Bell cranks raise and lower a mower's cutter deck. This one takes the actuator's force, lifts the deck and drives a second crank through a tie rod.

Datum: the pivot axis, with the arm level.

- Pivot: a turned hub with a 28 mm spigot, 32 mm outside.
- Deck pin: 160 mm along the arm, in a plain bush of 18 mm outside diameter.
- Tie rod: a 16 mm stud, 65 mm from the pivot, 60 degrees up from the arm. A 25 mm crossbar to the opposite crank meets the inner face on the same axis.
- Actuator: a 10 mm pin at 105 mm on the same 60 degree line, in a fork with a slot 8.6 mm wide.
- Swing: 30 degrees each way.
- Load: 1,500 N at the actuator pin. The opposite crank has an actuator of the same force; if the deck jams at one corner, one arm takes both.
- 600 a year, outdoors.

All four connections lie in one plane, so a flat plate can carry them. I use 8 mm S235, the most that runs freely in the actuator's fork.

The outline wraps each hole: 22 mm radius at the pivot, 17 mm at the deck and tie pins, 12 mm at the actuator pin, joined by straight tangents. Both roots are about 41 to 43 mm deep. The lever's root sees 1,500 × 83 / (8 × 41² / 6) = about 56 MPa from its own actuator. If one corner of the deck jams, the crossbar adds the opposite actuator's moment: the arm's root then sees 3,000 × 105 / 160 × 138 / (8 × 43² / 6) = about 110 MPa, and the lever's root at most 1,500 × (83 + 105) / (8 × 41² / 6) = about 126 MPa. S235 yields at 235 MPa, so both hold.

The plate is laser-cut. Its pivot hole of 28.3 mm lets the hub's spigot drop in for welding. The holes for bush, stud and actuator pin are cut 1 mm under the diameters in the model, which shows them finished. They are bored and reamed after hub and crossbar are welded on, in line with the opposite crank, since welding would pull them out of true. Powder coat follows, with the reamed holes masked.

The model, in build123d:

```python
"""Rear crank."""

import math
from build123d import *

ARM = 160
LEVER_ANGLE = 60
TIE_R = 65
PUSH_R = 105
CRANK_T = 8
PIN_D = 16
BUSH_SEAT = 18
PUSH_PIN_D = 10


def polar(r, degrees, centre=(0, 0)):
    return centre[0] + r * math.cos(math.radians(degrees)), centre[1] + r * math.sin(math.radians(degrees))


def link(a, b, ra, rb):
    """The outline round two eyes."""
    angle, lean = math.degrees(math.atan2(b[1] - a[1], b[0] - a[0])), math.degrees(math.acos((ra - rb) / math.dist(a, b)))
    ends = [Edge.make_three_point_arc(*[polar(r, angle + turn, c) for turn in turns]) for c, r, turns in ((b, rb, (-lean, 0, lean)), (a, ra, (lean, 180, -lean)))]
    return Face(Wire([ends[0], Edge.make_line(ends[0] @ 1, ends[1] @ 0), ends[1], Edge.make_line(ends[1] @ 1, ends[0] @ 0)]))


HUB_SPIGOT = 28
reach = PUSH_R

with BuildPart() as plate:
    with BuildSketch(Plane.XZ):
        add([link((0, 0), (ARM, 0), 22, 17), link((0, 0), polar(TIE_R, LEVER_ANGLE), 22, 17)])
        if reach > TIE_R:
            add(link(polar(TIE_R, LEVER_ANGLE), polar(reach, LEVER_ANGLE), 17, 12))
        with Locations((ARM, 0)):
            Circle(BUSH_SEAT / 2, mode=Mode.SUBTRACT)
        with Locations(polar(TIE_R, LEVER_ANGLE)):
            Circle(PIN_D / 2, mode=Mode.SUBTRACT)
        if reach > TIE_R:
            with Locations(polar(reach, LEVER_ANGLE)):
                Circle(PUSH_PIN_D / 2, mode=Mode.SUBTRACT)
        Circle(HUB_SPIGOT / 2 + 0.15, mode=Mode.SUBTRACT)
    extrude(amount=CRANK_T / 2, both=True)

result = plate.part
```
